This part closes the top of a welded sheet-steel hull and carries its two lids. Datum: the floor under the drive axle, y rearward; top face at z = 267.

The hull's inner faces are at x = ±208.5 and y = 468.5, with a bowed nose at y = -500.5. Bulkheads stand with outer faces at y = ±130.

The lids meet at y = -127.5. The rear one carries a mast that can put 194 N m into it. It takes M4 screws at x = ±200, y = -85, 81, 191, 301 and 411. The front one takes M4 at x = ±153 and ±188, y = -137, and M3 at x = ±51, y = -454.

Two things are lowered through it after welding: drive units, 224 long about the axle and reaching to x = ±169, and an electronics plate (x = ±180, y = -410 to -154). No nut can be held from below once the lids are on. Quantity: 60 a year.

Both lids must screw down from above, so the frame itself holds the threads. I cut it in one piece from 4.76 mm S235, which gives an M4 thread nearly seven turns, and weld it into the hull.

The rim is 17.5 mm wide. That carries the screws at x = ±200 and leaves 382 mm clear between its sides, enough for the 360 mm electronics plate.

Two cross members, 32 mm wide, lie on the bulkheads at y = ±130. The front one supports both lids at their joint. Between the two, 228 mm remain for the 224 mm drive units.

The M3 screws lie well inside the bow, where the rim doesn't reach. Two ears, 16 mm wide, grow from the rim to hold them and end at y = -446, ahead of the electronics plate.

Laser cutting gives the whole outline in one go; drilling and tapping follow.

The model, in FreeCAD:

```python
"""Top frame. Its underside is z = 0 here and z = 262.24 in the hull."""

import math
import FreeCAD as App
import Part
from FreeCAD import Vector

SKIN = 1.52
HEAVY = 4.76
THICK = 6.35
BODY_W = 420
NOSE_Y = -502
TAIL_Y = 470
NOSE_R = 620
NOSE_ARC = 16  # half the angle of the bow
NOSE_CENTRE = NOSE_Y + NOSE_R
CORNER_R = 50
TAIL_R = 16
RIM = 19  # from the hull's outer face to the rim's inner edge
BULKHEAD_Y = 130  # outer faces
CROSS_W = 32  # cross members of the top frame
CONSOLE_SCREWS = [(x, -137) for x in (-188, -153, 153, 188)]
GAUGE_AT = (0, -454)
GAUGE_PITCH = 102
DECK_SCREWS = [(x, y) for x in (-200, 200) for y in (-29 + 110 * k for k in (1, 2, 3, 4))] + [(x, -85) for x in (-200, 200)]
SIDES = (-1, 1)


def sin(degrees):
    return math.sin(math.radians(degrees))


def cos(degrees):
    return math.cos(math.radians(degrees))


def pair(pitch, x=0, y=0):
    """Two places, pitch apart along x."""
    return [(x + s * pitch / 2, y) for s in SIDES]


def plan(inset):
    """The hull's outline, drawn in by inset."""
    half, corner_x = BODY_W / 2 - inset, BODY_W / 2 - CORNER_R
    flat = (corner_x - (NOSE_R - CORNER_R) * sin(NOSE_ARC)) / cos(NOSE_ARC)
    bow = Vector((NOSE_R - inset) * sin(NOSE_ARC), NOSE_CENTRE - (NOSE_R - inset) * cos(NOSE_ARC), 0)
    corner = bow + Vector(cos(NOSE_ARC), sin(NOSE_ARC), 0) * flat
    corner_r = CORNER_R - inset
    side_y = corner.y + corner_r * cos(NOSE_ARC)
    middle = (90 - NOSE_ARC) / 2  # halfway round the front corner
    tail, tail_r = TAIL_Y - inset, max(TAIL_R - inset, 5)

    sides = []  # each from the bow to the tail
    for s in SIDES:
        front_end = Vector(s * corner.x, corner.y, 0)
        side_start = Vector(s * half, side_y, 0)
        side_end = Vector(s * half, tail - tail_r, 0)
        corner_mid = Vector(s * (corner_x + corner_r * cos(middle)), side_y - corner_r * sin(middle), 0)
        tail_mid = Vector(s * (half - tail_r + tail_r * cos(45)), tail - tail_r + tail_r * sin(45), 0)
        sides.append([
            Part.makeLine(Vector(s * bow.x, bow.y, 0), front_end),
            Part.Arc(front_end, corner_mid, side_start).toShape(),
            Part.makeLine(side_start, side_end),
            Part.Arc(side_end, tail_mid, Vector(s * (half - tail_r), tail, 0)).toShape(),
        ])
    left, right = sides
    nose = Part.Arc(Vector(-bow.x, bow.y, 0), Vector(0, NOSE_Y + inset, 0), bow).toShape()
    stern = Part.makeLine(Vector(half - tail_r, tail, 0), Vector(tail_r - half, tail, 0))
    return Part.Face(Part.Wire([nose] + right + [stern] + left[::-1]))


def drill(shape, places, diameter):
    """Through holes along z in the shape."""
    return shape.cut([Part.makeCylinder(diameter / 2, THICK + 1, Vector(x, y, 0)) for x, y in places])


up = Vector(0, 0, HEAVY)
frame = plan(SKIN).extrude(up).cut(plan(RIM).extrude(up))

members = []
for s in SIDES:
    members.append(Part.makeBox(BODY_W - RIM, CROSS_W, HEAVY, Vector(-(BODY_W - RIM) / 2, s * BULKHEAD_Y - CROSS_W / 2, 0)))
for x, y in pair(GAUGE_PITCH + 2, y=GAUGE_AT[1] - 14):  # ears for the console's front screws
    ear = Part.makeBox(16, 44, HEAVY, Vector(x - 8, y - 22, 0))
    members.append(ear.makeFillet(5, [e for e in ear.Edges if e.BoundBox.ZLength > HEAVY / 2]))
frame = frame.fuse(members).removeSplitter()

frame = drill(frame, DECK_SCREWS + CONSOLE_SCREWS, 4)
frame = drill(frame, pair(GAUGE_PITCH, *GAUGE_AT), 3)

result = frame
Part.show(result)
```
